- Lies in the footwell of a ride-on scrubber, under a glued rubber mat of the same outline. It spreads the driver's step.
- Datum: the steering axis; x to the right as seen from the front of the machine, y rearward, z up from the floor under the plate.
- Below is a level plastic floor, hollow, with a 5 mm wall. M6 inserts sit at x ±262, y 60 and 204, and the moulding strays by up to 0.8% of a span.
- Steering column: x ±179, back to y 59. The floor is notched for it, x ±101, back to y 62.
- Pedal: x −240 to −184, back to y 64; from there a lug, x −221 to −203, runs on to y 85. A second lug reaches out to x −259, forward of y −66. It must come out with the plate in place.
- Wall under the seat: y 270.
- Free floor reaches x ±305 at the rear and narrows towards the front. Beside the column it runs forward to about y −148.
- Load: a 90 kg driver who steps in on one heel.
- Wash water gets under the mat. 600 a year.

One heel can bring 900 N on to a thin wall with nothing beneath it. A metal sheet between mat and tank spreads that over much more of the floor.

I use 3 mm 5052 aluminium. It doesn't rust under a wet mat, so it stays bare, and the glue gets a clean metal face. There is no bend, only a laser-cut outline.

The plate covers most of the floor behind and beside the column: about 587 mm across at the rear, and forward on both sides of the column to y −58 on the right. In front of that up to 90 mm of floor stays bare, and a heel there would bear on the thin wall alone. So plate and mat must run on there to about y −135, with the outer corner cut back to follow the floor's rounded edge. It keeps 6 mm from the column's sides and 14 mm from the seat wall. On the left an open bay runs back to y 92 round the pedal, so pedal and plate come out separately.

The four screw holes are slots, 8 mm wide, that point away from the middle of the pattern. Each allows about 3 mm of movement either way, against a stray of 2.2 mm, so the tank can shrink and warm up without bowing the plate.

The part in build123d (millimetres):

```python
"""Floor plate. It spreads the driver's step over the hollow footwell."""

import math
from build123d import *

Z = Vector(0, 0, 1)
SIDES = (-1, 1)
NOTCH_Y = 62
COLUMN_HALF = 179
STRAY, SLOT_W = 0.008, {6: 8, 8: 10}  # a moulding strays 0.5% of a span by its shrinkage, and 0.3% in 20 K; slots for its screws
PEDAL_X = -212
MAT_Y = (-58, 256)
FLOOR_T, FLOOR_SCREWS = 3, [(s * 262, y) for s in SIDES for y in (60, 204)]


def outline(*corners):
    """A face through corners (u, v) or (u, v, radius)."""
    with BuildSketch(mode=Mode.PRIVATE) as shape:
        Polygon(*[c[:2] for c in corners], align=None)
        for c in corners:
            if len(c) > 2 and c[2]:
                fillet(shape.vertices().sort_by_distance(Vector(c[0], c[1], 0))[0], c[2])
    face = shape.sketch.face()
    return face if face.normal_at().Z > 0 else -face


def slot(a, b, width):
    """A slot between two centres."""
    a, b = Vector(a), Vector(b)
    with BuildSketch(mode=Mode.PRIVATE) as shape:
        with Locations((a + b) / 2):
            SlotCenterToCenter((b - a).length, width, rotation=math.degrees(math.atan2(b.Y - a.Y, b.X - a.X)))
    return shape.sketch.face()


def along_z(face, z0, z1, mode=Mode.ADD):
    extrude(Plane.XY.offset(z0) * face, z1 - z0, dir=Z, mode=mode)


def stray_slots(points, datum, width, z0, z1):
    """Slots for the screws of a moulding, which shrinks and grows about the datum."""
    for point in map(Vector, points):
        play = (point - Vector(datum)) * STRAY
        along_z(slot(point - play, point + play, width), z0, z1, Mode.SUBTRACT)


def middle_of(points):
    return sum(map(Vector, points), Vector()) / len(points)


def mat_outline():
    """It lies round the column and the pedal."""
    (front, back), column, pedal = MAT_Y, COLUMN_HALF + 6, PEDAL_X - 32
    return outline((column, front, 6), (262, front, 20), (284, 10, 100), (294, back, 12), (-294, back, 12), (-284, 10, 100), (-268, front + 14, 6), (pedal, front + 14, 6), (pedal, 92, 8), (-column, 92, 8), (-column, NOTCH_Y + 3, 6), (column, NOTCH_Y + 3, 8))


with BuildPart() as plate:
    along_z(mat_outline(), 0, FLOOR_T)
    stray_slots(FLOOR_SCREWS, middle_of(FLOOR_SCREWS), SLOT_W[6], 0, FLOOR_T)

result = plate.part
```
